A tilting cylinder on a welding positioner's boom pushes on a 60 mm pin, and the pin's inner end needs a support hanging from a 150 mm square cross beam with 20 mm corners. With the pin's axis as datum, the beam's centre is 257 mm higher and 25 mm to the rear.

Across the machine, the cylinder's eye is 54 mm wide and centred 705 mm from the centre line. It needs 4 mm of free space beside it to find its own place. The support's share of the push is up to 91 kN, within about 6° of level. On the side away from the eye, a keeper plate locks the pin with two M12 screws, 70 mm apart and centred 37.3 mm above the axis. Two per machine, 80 a year.

The push is level and the beam is well above it, so the lug works as a short lever in its own plane. A 25 mm plate of S355, laser-cut, suits that.

At the beam's underside the lever is 182 mm: 91 × 0.182 = 16.6 kN m. The plate is about 197 mm wide there, which gives 102 MPa. From that width it tapers to a 60 mm radius round the pin, where 30 mm of steel on each side sees 61 MPa.

Its top is cut out to straddle the beam, with 0.3 mm of play. The two ears reach up the beam's sides, so the weld runs along three faces and resists the lever far better than a seam on the underside alone.

The 60 mm bore is finished after welding, in line with the pin's outer support. The M12 threads for the keeper go right through.

The part in FreeCAD (millimetres):

```python
"""Tilt lug, in side view with the boom level: x runs forward, y up from the floor, z through the plate. The pin's axis is at TILT_FOOT, not at the origin."""

import math
import FreeCAD as App
import Part
from FreeCAD import Vector

PIVOT = (135, 1150)  # axis on which the boom lifts, x and y
RAIL = 150
RAIL_R = 20
PLATE = 25  # the lug's thickness
FIT_UP = 0.3  # play of the cut-out across the beam, both sides together
CHEEK_R = 112
BOOM_TOP = PIVOT[1] + CHEEK_R
REAR_BEAM_X = 425  # centre of the cross beam
TILT_LUG_TOP, TILT_LUG_Z = (300, 550), 1240
PIN = 60
KEEPER_W = 30
KEEPER_PITCH = 70
KEEPER_BITE = 8
SLOT_PLAY, BORE_LEAD = 0.3, 1
LUG_R = 60
TILT_FOOT = (450, 930)
BOTH = (-1, 1)


def polar(r, angle, centre=(0, 0)):
    return centre[0] + r * math.cos(math.radians(angle)), centre[1] + r * math.sin(math.radians(angle))


def tangent(point, centre, r, side):
    """Where a line from the point touches the circle."""
    dx, dy = point[0] - centre[0], point[1] - centre[1]
    return polar(r, math.degrees(math.atan2(dy, dx) + side * math.acos(r / math.hypot(dx, dy))), centre)


def circles(part, points, d):
    return part.cut([Part.makeCylinder(d / 2, PLATE, Vector(x, y, 0)) for x, y in points])


def lead_in(part, d):
    """Chamfers the mouths of the bore of that diameter."""
    rims = [e for e in part.Edges if isinstance(e.Curve, Part.Circle) and e.isClosed() and abs(2 * e.Curve.Radius - d) < 0.01]
    return part.makeChamfer(BORE_LEAD, rims)


def keeper_holes(pin_at, d, angle):
    middle = polar(d / 2 - KEEPER_BITE + SLOT_PLAY + KEEPER_W / 2, angle, pin_at)
    return [polar(KEEPER_PITCH / 2, angle + 90 * s, middle) for s in BOTH]


def hanging_lug(pin_at, bore, top, z):
    rear, front = (top[0], z), (top[1], z)
    a, b, c, d = [Vector(x, y, 0) for x, y in (
        rear, tangent(rear, pin_at, LUG_R, 1), tangent(front, pin_at, LUG_R, -1), front)]
    foot = Vector(pin_at[0], pin_at[1] - LUG_R, 0)
    outline = Part.Wire([
        Part.LineSegment(a, b).toShape(),
        Part.Arc(b, foot, c).toShape(),
        Part.LineSegment(c, d).toShape(),
        Part.LineSegment(d, a).toShape(),
    ])
    plate = Part.Face(outline).extrude(Vector(0, 0, PLATE))
    plate = circles(plate, [pin_at], bore)
    return circles(plate, keeper_holes(pin_at, PIN, 90), 12)


lug = hanging_lug(TILT_FOOT, PIN, TILT_LUG_TOP, TILT_LUG_Z)

# it straddles the rear beam
beam = Part.makeBox(RAIL + FIT_UP, RAIL, PLATE, Vector(REAR_BEAM_X - (RAIL + FIT_UP) / 2, BOOM_TOP - RAIL, 0))
beam = beam.makeFillet(RAIL_R, [e for e in beam.Edges if abs(e.CenterOfMass.z - PLATE / 2) < 0.01])
lug = lug.cut(beam)

result = lead_in(lug, PIN)
Part.show(result)
```
